This part ties a gripper's round shank to the end plate of its slide. The shank's axis and the end plate's rear face are the datum.

- End plate: 45 mm wide and 8 mm thick, with four 5.5 mm holes on a 34 mm square about the axis.
- Fasteners: M5 x 25 socket screws from behind, heads 8.5 mm across. End plate, washer and nut use 13.7 mm of their length.
- Shank: a collar, 34 mm in diameter with two flats 31 mm apart, lies from 0 to 3 mm behind the datum. A press seat of 30.58 mm follows up to 7 mm, then a 29.97 mm cylinder that runs on to the robot.
- The shank is put in from the end plate's side.
- Loads: 415 N draws this part off the shank toward the end plate; 11 N·m bends the joint. The shank must not turn.
- 300 needed each year.

The pull has to go from four screws into the shank's collar, so this is a flat plate with a stepped hole. It is milled from 6061 plate in two set-ups, 45 mm square to match the end plate, with 3 mm corner cuts.

At 8 mm thick it leaves 25 − 13.7 − 8 = 3.3 mm of screw beyond the nut. The collar's pocket is 3 mm deep, so the collar ends flush and the end plate traps it. That leaves 5 mm of metal behind the collar to take the pull.

The pocket is 31.1 mm wide, 0.1 mm over the collar's flats, which stops the shank turning. It is 36 mm long with 10 mm corner radii, so a large cutter can mill it and the collar's round sides stay clear. The bore is 30.5 mm: a 0.08 mm press on the shank's seat, and free of its clamping surface. Four 5.5 mm holes take the screws, whose heads clear the shank by 4.8 mm.

The part in build123d (millimetres):

```python
"""Shank flange."""

import math
from build123d import *

CLEAR = {3: 3.4, 4: 4.5, 5: 5.5, 6: 6.6, 8: 9}  # ISO 273, medium
BREAK = 0.3  # broken edges and small lead-ins
SIDE = 45  # across this plate and the end plate
BOLT_SQUARE, BOLT = 34, 5
PLATE_T, PLATE_CORNER = 8, 3
COLLAR_T = 3
COLLAR_FLATS = 31
COLLAR_POCKET_L, COLLAR_POCKET_R = 36, 10
FLANGE_BORE = 30.5
BOLTS = [(i * BOLT_SQUARE / 2, j * BOLT_SQUARE / 2) for j in (1, -1) for i in (-1, 1)]


def outline(corners):
    """A face through corners (x, y) or (x, y, radius)."""
    with BuildSketch() as sketch:
        Polygon(*[c[:2] for c in corners], align=None)
        for radius in {c[2] for c in corners if len(c) > 2}:
            spots = [c[:2] for c in corners if c[2:] == (radius,)]
            fillet([v for v in sketch.vertices() if any(math.dist((v.X, v.Y), p) < 1e-5 for p in spots)], radius)
    return sketch.sketch


def oblong(x0, x1, y0, y1, radius=0, corner=0):
    """The corners of a rectangle: sharp, rounded, or cut off by corner."""
    if corner:
        return [(x0 + corner, y0), (x1 - corner, y0), (x1, y0 + corner), (x1, y1 - corner),
                (x1 - corner, y1), (x0 + corner, y1), (x0, y1 - corner), (x0, y0 + corner)]
    return [(x, y, radius) if radius else (x, y) for x, y in ((x0, y0), (x1, y0), (x1, y1), (x0, y1))]


def turned(contour):
    """The half section of a turned piece, from (diameter, z), ready to revolve about z."""
    with BuildSketch(Plane.XZ) as sketch:
        Polygon(*[(d / 2, z) for d, z in contour], align=None)
    return sketch.sketch


def bore(d, depth, lead=0):
    """The half section of a hole that goes down from z = 0, with a lead-in."""
    mouth = [(d + 2 * lead, 0), (d, -lead)] if lead else [(d, 0)]
    return [(0, 0), *mouth, (d, -depth), (0, -depth)]


def hole(contour):
    """The room that such a hole takes."""
    with BuildPart() as room:
        revolve(turned(contour), Axis.Z)
    return room.part


def top(z, points=((0, 0),)):
    """Places for holes in a face at z that looks up."""
    return [Location((x, y, z)) for x, y in points]


SQUARE_PLATE = oblong(-SIDE / 2, SIDE / 2, -SIDE / 2, SIDE / 2, corner=PLATE_CORNER)
COLLAR_POCKET = oblong(-(COLLAR_FLATS + 0.1) / 2, (COLLAR_FLATS + 0.1) / 2, -COLLAR_POCKET_L / 2, COLLAR_POCKET_L / 2, COLLAR_POCKET_R)


def lead_in(part, z, corners):
    """The edges at height z of the pocket with these corners."""
    xs, ys = [c[0] for c in corners], [c[1] for c in corners]
    rim = outline(corners).faces()[0].outer_wire()
    near = part.edges().filter_by_position(Axis.Z, z - 0.01, z + 0.01).filter_by_position(Axis.X, min(xs) - 1, max(xs) + 1)
    return [e for e in near.filter_by_position(Axis.Y, min(ys) - 1, max(ys) + 1) if rim.distance_to(e @ 0.5 - Vector(0, 0, z)) < 0.01]


with BuildPart() as flange:
    extrude(outline(SQUARE_PLATE), PLATE_T)
    extrude(outline(COLLAR_POCKET), COLLAR_T, mode=Mode.SUBTRACT)
    chamfer(lead_in(flange, 0, COLLAR_POCKET), BREAK)
    with Locations(*top(PLATE_T)):
        add(hole(bore(FLANGE_BORE, PLATE_T, BREAK)), mode=Mode.SUBTRACT)
    with Locations(*top(PLATE_T, BOLTS)):
        Hole(CLEAR[BOLT] / 2)

result = flange.part
```
